- Guides one side of a sliding battery drawer in a warehouse robot; 1,200 a year.
- Datum: inner face of the upright chassis wall, and the drawer's underside.
- Wall: steel, 4 mm thick, with two 5.5 mm holes 60 apart, 9 below the datum height.
- Drawer: 4 mm sheet whose edge runs 4 mm from the wall. Its front corners taper in by 4 mm over the first 12. It must slide by hand and enter without careful aiming.
- Drawer's ear: stops against the rail's rear end, 62 mm behind the midpoint of the wall holes. Its screw hole is 11 from the wall and 10.5 below the datum height.
- The battery's side is 19 mm from the wall and begins 4 above the datum height.
- Load: about 35 N at rest, several times that over floor joints.
- Left and right walls mirror each other; one stock item for both is wanted.

The drawer needs a low-friction slot, a stop and a thread for its locking screw, and one bar can give all three. I cut a 124 x 16 x 27 mm bar from 6061-T6 plate and mill a groove 5 mm high and 12.5 deep. The 4 mm drawer has 1 mm of height to spare and 0.5 at its edge, enough for the chassis's paint and bending errors.

The groove flares to 11 mm at the ends, so the drawer finds its way in. At 16 mm wide, the bar stays 3 mm clear of the battery.

Two M5 threads across the bar take screws through the wall. An M5 thread in the end, 12 deep, holds the drawer's ear. Both ends have the same thread and flare, so turning the bar round makes it fit the opposite wall. Anodising keeps the sliding faces from galling.

The part in build123d (millimetres):

```python
"""Drawer rail. Alike at both ends, so that it serves either side.

y = 0 is the wall's inner face; z = 0 is the floor under the robot, 82 below the drawer's underside.
"""

import math
from build123d import *

SIDES = (-1, 1)


def polar(radius, degrees):
    return radius * math.cos(math.radians(degrees)), radius * math.sin(math.radians(degrees))


def moved(points, to, degrees=0):
    c, s = polar(1, degrees)
    return [(to[0] + x * c - y * s, to[1] + x * s + y * c) for x, y in points]


def four_fold(quarter):
    half = quarter + [(-u, v) for u, v in quarter[::-1]]
    return half + [(-u, -v) for u, v in half]


TUB_T = 4
TUB_Y = 165
TUB_IN = TUB_Y - TUB_T
DRAWER_T = 4
DRAWER_Z = 82
DRAWER_Y = 157
DRAWER_PLAY = 0.5
EAR_W = 14
RAIL_L, RAIL_W, RAIL_Z, RAIL_H, RAIL_FLARE = 124, 16, 65, 27, 3
RAIL_SCREWS = [(s * 30, RAIL_Z + 8) for s in SIDES]
DRAWER_SCREWS = [(s * (DRAWER_Y - EAR_W / 2), RAIL_Z + 6.5) for s in SIDES]


def rounds(points, diameter, plane=Plane.XY):
    with BuildSketch(plane) as holes:
        with Locations(*points):
            Circle(diameter / 2)
    return holes.sketch


def drill(points, diameter, plane=Plane.XY, depth=None):
    """Holes in the piece being built: through it, or depth deep behind plane."""
    extrude(rounds(points, diameter, plane), amount=-depth if depth else 700, both=not depth, mode=Mode.SUBTRACT)


GROOVE_W, GROOVE_DEPTH = DRAWER_T + 2 * DRAWER_PLAY, DRAWER_Y + DRAWER_PLAY - TUB_IN + RAIL_W
RAIL_FACE = Plane.XZ.offset(RAIL_W)  # y = 0 lies on the chassis's wall
RAIL_END_HOLE, RAIL_THREAD, RAIL_DRILL = (DRAWER_SCREWS[1][0] - TUB_IN, DRAWER_SCREWS[1][1]), 12, 15
GROOVE = moved(four_fold([(RAIL_L / 2 + 1, GROOVE_W / 2 + RAIL_FLARE + 1), (RAIL_L / 2 - RAIL_FLARE, GROOVE_W / 2)]), (0, DRAWER_Z + GROOVE_W / 2))

with BuildPart() as rail:
    with Locations((0, 0, RAIL_Z)):
        Box(RAIL_L, RAIL_W, RAIL_H, align=(Align.CENTER, Align.MAX, Align.MIN))
    with BuildSketch(RAIL_FACE):
        Polygon(*GROOVE, align=None)
    extrude(amount=-GROOVE_DEPTH, mode=Mode.SUBTRACT)
    drill(RAIL_SCREWS, 5, Plane.XZ)
    for s in SIDES:
        drill([RAIL_END_HOLE], 5, Plane.YZ.offset(s * RAIL_L / 2), s * RAIL_THREAD)
        drill([RAIL_END_HOLE], 4.2, Plane.YZ.offset(s * RAIL_L / 2), s * RAIL_DRILL)

result = rail.part
```
